This is the moving table of a small motion platform, the surface that users screw their payloads to. 120 are needed a year.

Three joint forks hang from its underside, centred 72 mm from the middle at 90, 210 and 330 degrees. Each fork's flange is 26 mm radially by 60 mm tangentially. It is held by four M4 screws on a 16 mm (radial) by 50 mm (tangential) rectangle, which reach 6 mm into the plate. Two 4 mm dowels per fork, 35 mm apart on the tangent, stand 5 mm proud, and their spacing may vary by 0.5 mm either way.

Payloads weigh up to 20 kg and are fixed from above with M4 screws of any length, which must not meet the forks. Fork screws must not break through the top face. A hand may press 200 N on the rim. Keep inside a 280 mm circle. The table is handled daily, indoors.

The table needs a flat, clean top face and two sets of threads that stay out of each other's way. I use a 250 × 10 mm disc of 6061-T6, laser-cut, then faced and turned, with 1 mm chamfers on its rims.

Payload threads go right through, four over each fork on a 32 × 48 mm rectangle. Their edges pass 1 mm outside the 26 mm fork flange, so a long screw runs free below. The mouths are broken 0.3 mm.

The fork threads are blind from below: 7.1 mm of M4 thread in an 8.2 mm drilling, which leaves 1.8 mm of metal under the top face, and 0.8 mm over the point of a 118° drill. Each fork has one reamed dowel hole and one slot pointing at it, both 6 mm deep, to accept the spacing scatter.

With 200 N on the rim, 89 mm beyond the line between two forks, the bending moment is 17.8 N m. Across that line, less 40 mm for holes, it makes about 5 MPa. Thread depth settles the thickness, not strength.

The model, in CadQuery:

```python
"""Top plate."""

import math
import cadquery as cq

LEAD_IN = 0.5  # chamfer at the mouths of the dowel holes and slots
EDGE_BREAK = 0.3  # on cut edges that a hand meets
PITCH = {2.5: 0.45, 3: 0.5, 4: 0.7, 5: 0.8, 6: 1.0, 8: 1.25}
DOWEL_D = 4
DOWEL_HOLE = 6
DOWEL_SLOT_L, DOWEL_SLOT_W = 5, 4.02  # the second dowel of each fork stands in a slot that points at the first
PLATE_D, PLATE_T, PLATE_EDGE = 250, 10, 1
LEG_RADIUS = 72
LEG_ANGLES = (210, 330, 90)
PAYLOAD_HOLES = (32, 48)  # M4 over each fork, threaded right through
UPPER_DOWELS = 35
UPPER_HOLES, UPPER_THREAD, UPPER_DRILL = (16, 50), 7.1, 8.2  # blind in the top plate


def grid(x, y=None):
    """The corners of a rectangle about the origin."""
    return [(i * x / 2, j * (y or x) / 2) for i, j in ((1, 1), (-1, 1), (-1, -1), (1, -1))]


def polar(radius, angle):
    return (radius * math.cos(math.radians(angle)), radius * math.sin(math.radians(angle)))


def on_legs(points):
    """Points about a fork's centre, x outward and y along the tangent, at all three forks."""
    return [polar(math.hypot(LEG_RADIUS + x, y), a + math.degrees(math.atan2(y, LEG_RADIUS + x))) for a in LEG_ANGLES for x, y in points]


def tapped_holes(points, d, thread, core):
    """Blind threads with their core holes, above z = 0."""
    threads = cq.Workplane("XY").pushPoints(points).circle(d / 2).extrude(thread)
    cores = cq.Workplane("XY").pushPoints(points).circle((d - PITCH[d]) / 2).extrude(core)
    return threads.union(cores)


def dowel_seats(span):
    """A reamed hole and a slot for two dowels along y, above z = 0."""
    return (
        cq.Workplane("XY")
        .center(LEG_RADIUS, 0)
        .moveTo(0, -span / 2)
        .slot2D(DOWEL_SLOT_L, DOWEL_SLOT_W, 90)
        .moveTo(0, span / 2)
        .circle(DOWEL_D / 2)
        .extrude(DOWEL_HOLE)
    )


plate = cq.Workplane("XY").circle(PLATE_D / 2).extrude(PLATE_T).edges("%CIRCLE").chamfer(PLATE_EDGE)

# dowel seats in the underside, with lead-ins at every mouth
for angle in LEG_ANGLES:
    plate = plate.cut(dowel_seats(UPPER_DOWELS).rotate((0, 0, 0), (0, 0, 1), angle))
plate = plate.faces("<Z").edges().filter(lambda e: e.Length() < PLATE_D).chamfer(LEAD_IN)

# payload threads, edges broken on top
plate = (
    plate.faces(">Z")
    .workplane(origin=(0, 0, PLATE_T))
    .pushPoints(on_legs(grid(*PAYLOAD_HOLES)))
    .cskHole(4, 4 + 2 * EDGE_BREAK, 90)
)

plate = plate.cut(tapped_holes(on_legs(grid(*UPPER_HOLES)), 4, UPPER_THREAD, UPPER_DRILL))

result = plate
```
